- Supports the thin top of a robot's shoe-shaped base when a visitor rests a foot on it: 200 N. Heights from the floor; y from the leg's centre, forward negative.
- One in each shoe, centred 124 mm from the robot's middle; 200 a year.
- Stands on a steel plate, top at 73, with holes for 3.5 mm screws from below at y −312 and −278.
- Behind, the leg's flange starts at y −50, top at 83.
- The shoe's inner surface is about 140 high at y −322, 165 at −235, 189 at −150 and 210 at −105. It is slightly lower toward the robot's middle.
- Must pass over a loudspeaker (y −233 to −167, up to 112) and a covered circuit board (y −167 to −77, up to 140).

Speaker and board fill the space under the instep, so a straight prop will not fit. The rib is an arch: a 53 mm long foot on the plate, a beam over both units, and a 16 mm leg down to the flange.

It is 10 mm thick, and its crest follows the shoe's inner surface with 0.25 mm to spare. I take that curve at the rib's inner face, where the shoe is lower. The section is the same right through, so one piece serves both shoes.

The rear leg stops 0.6 mm above the flange. The two screws can then pull the foot down flat, and the gap closes under load. The beam spans 218 mm and is about 19 mm deep at its thinnest: 200 × 218 / 4 over 10 × 19² / 6 gives 18 MPa, against some 45 for PA12.

Powder printing gives the freeform crest without a tool. The screws cut their own threads in 2.8 mm holes.

The model, in CadQuery:

```python
"""Toe rib. Arches over speaker and control board, from the chassis to the column's flange, and bears a foot that is set on the shoe. Drawn with its middle at x = 0."""

import math
import cadquery as cq

SEAM = 0.25  # each side of a parting
COVER_WALL = 2.5
SHOE = [(0, -313, 188, -50, 50, 129, 143, 152, 151), (20, -316, 188, -48, 48, 130, 145, 158, 153), (33, -321, 190, -46, 46, 133, 153, 196, 158),
        (41, -325, 193, -48, 48, 136, 162, 250, 164), (52, -331, 200, -60, 60, 139, 171, 272, 173), (66, -338, 214, -69, 71, 143, 183, 280, 182),
        (95, -350, 254, -78, 81, 149, 190, 282, 191), (130, -356, 277, -80, 83, 151, 192, 282, 194), (172, -350, 273, -71, 74, 148, 186, 280, 188),
        (190, -341, 264, -60, 62, 144, 178, 272, 181), (203, -331, 252, -52, 50, 139, 173, 250, 174), (215, -317, 235, -46, 34, 133, 168, 214, 166),
        (227, -296, 203, -50, 14, 124, 158, 168, 154), (235, -268, 150, -72, -16, 109, 134, 135, 128), (240, -228, 60, -104, -55, 82, 91, 91, 86),
        (242, -190, -25, -128, -90, 56, 60, 61, 58)]
INSTEP_X, INSTEP_HALF, INSTEP_BLEND, INSTEP_RISE = 128, 59, 7, 4.5  # the raised tongue that carries the laces
LACE_Y = -128
LACE_PITCH = 24
PLATE = 5
CHASSIS_Z = 68
DECK_Z = CHASSIS_Z + PLATE
FLANGE = 100
FLANGE_T = 10
RIB_T = 10
RIB_DEEP = 30
RIB_GAP = 0.6
TOE_RIB_X = 124
TOE_RIB_SCREWS = (-312, -278)
PILOT = {2.2: 1.7, 2.9: 2.3, 3.5: 2.8}  # for thread-forming screws


def ease(value, start, end):
    """0 at start, 1 at end, and a smooth step between."""
    t = min(max((value - start) / (end - start), 0), 1)
    return t * t * (3 - 2 * t)


def through(rows, lengths):
    """The row at s, on curves through the given rows that never overshoot. Steps go by the first column and the columns named."""
    steps = [math.hypot(b[0] - a[0], max(abs(b[i] - a[i]) for i in lengths)) for a, b in zip(rows, rows[1:])]
    rates = [[(v - u) / h for u, v in zip(a, b)] for a, b, h in zip(rows, rows[1:], steps)]
    slopes = [rates[0], *([2 * p * q / (p + q) if p * q > 0 else 0 for p, q in zip(a, b)] for a, b in zip(rates, rates[1:])), rates[-1]]

    def row(s):
        run, k = s * sum(steps), 0
        while k < len(steps) - 1 and run > steps[k]:
            run, k = run - steps[k], k + 1
        t, h = run / steps[k], steps[k]
        return [(1 + 2 * t) * (1 - t) ** 2 * a + t * (1 - t) ** 2 * h * p + t * t * (3 - 2 * t) * b + t * t * (t - 1) * h * q
                for a, b, p, q in zip(rows[k], rows[k + 1], slopes[k], slopes[k + 1])]
    return row


def bisect(short, low, high):
    """The value between low and high at which short(value) stops being true."""
    for _ in range(24):
        mid = (low + high) / 2
        low, high = (mid, high) if short(mid) else (low, mid)
    return low


def rounded_off(points, t):
    """The point at t on the curve that a chain of corners rounds to."""
    chain = [points[0] * 2 - points[1], *points, points[-1] * 2 - points[-2]]
    run = (t + 1) / 2 * (len(points) - 1)
    k = min(max(int(run), 0), len(points) - 2)
    f = run - k
    weights = ((1 - f) ** 3, 3 * f ** 3 - 6 * f * f + 4, -3 * f ** 3 + 3 * f * f + 3 * f + 1, f ** 3)
    return sum((p * (w / 6) for p, w in zip(chain[k:k + 4], weights)), cq.Vector(0, 0, 0))


shoe_row = through([(-r[0], *r[1:]) for r in SHOE[:0:-1]] + SHOE, (1, 7))


def shoe_skin(s, t):
    x, toe, heel, front, back, cap, instep, collar, counter = shoe_row(s)
    proud = INSTEP_RISE * ease(abs(abs(x) - INSTEP_X), INSTEP_HALF + INSTEP_BLEND, INSTEP_HALF - INSTEP_BLEND)
    instep, front = instep + proud, front - proud
    sole, run = 30, front - toe
    side_view = [(toe - 2, sole), (toe + 1, sole + 0.55 * (cap - sole)), (toe + 0.035 * run, sole + 0.86 * (cap - sole)), (toe + 0.16 * run, cap - 3),
                 (toe + 0.42 * run, cap + 0.36 * (instep - cap)), (front - 0.2 * run, instep - 3), (front - 0.05 * run, instep + 0.2 * (collar - instep)),
                 (front - 0.012 * run, instep + 0.62 * (collar - instep)), (front, collar), ((front + back) / 2, collar), (back, collar),
                 (back + 4, counter + 0.62 * (collar - counter)), (back + 0.2 * (heel - back), counter + 0.15 * (collar - counter)),
                 (heel - 0.2 * (heel - back), counter - 2), (heel - 4, sole + 0.75 * (counter - sole)), (heel + 3, sole)]
    return rounded_off([cq.Vector(x, y, z) for y, z in side_view], -t)


def normal_of(skin, s, t, step=1e-3):
    return (skin(s, t + step) - skin(s, t - step)).cross(skin(s + step, t) - skin(s - step, t)).normalized()


def shoe_spot(x, y, depth=0.0):
    """On top of the shoe."""
    s = bisect(lambda s: shoe_row(s)[0] < x, 0, 1)
    t = bisect(lambda t: shoe_skin(s, t).y > y, -1, 1)
    return shoe_skin(s, t) - normal_of(shoe_skin, s, t) * depth


toe, foot, leg, flange = TOE_RIB_SCREWS[0] - 10, TOE_RIB_SCREWS[1] + 10, (-FLANGE / 2, 16 - FLANGE / 2), DECK_Z + FLANGE_T + RIB_GAP
crest = [shoe_spot(TOE_RIB_X - RIB_T / 2, y, COVER_WALL + SEAM) for y in range(toe, LACE_Y + LACE_PITCH, 12)]
crest = [(p.y, p.z) for p in crest]
top, knee = crest[-1][1], crest[len(crest) // 3]
part = (
    cq.Workplane("YZ")
    .spline(crest)
    .polyline([(leg[1], top), (leg[1], flange), (leg[0], flange), (leg[0], top - RIB_DEEP), (LACE_Y, top - RIB_DEEP - 4),
               (foot, knee[1] - RIB_DEEP - 4), (foot, DECK_Z), (crest[0][0], DECK_Z)], includeCurrent=True)
    .close()
    .extrude(RIB_T / 2, both=True)
    .edges(cq.selectors.NearestToPointSelector((0, foot, knee[1] - RIB_DEEP - 4))
           + cq.selectors.NearestToPointSelector((0, leg[0], top - RIB_DEEP)))
    .fillet(12)
)
pilots = (
    cq.Workplane("XY", origin=(0, 0, DECK_Z))
    .pushPoints([(0, y) for y in TOE_RIB_SCREWS])
    .circle(PILOT[3.5] / 2)
    .extrude(13)
)

result = part.cut(pilots)
```
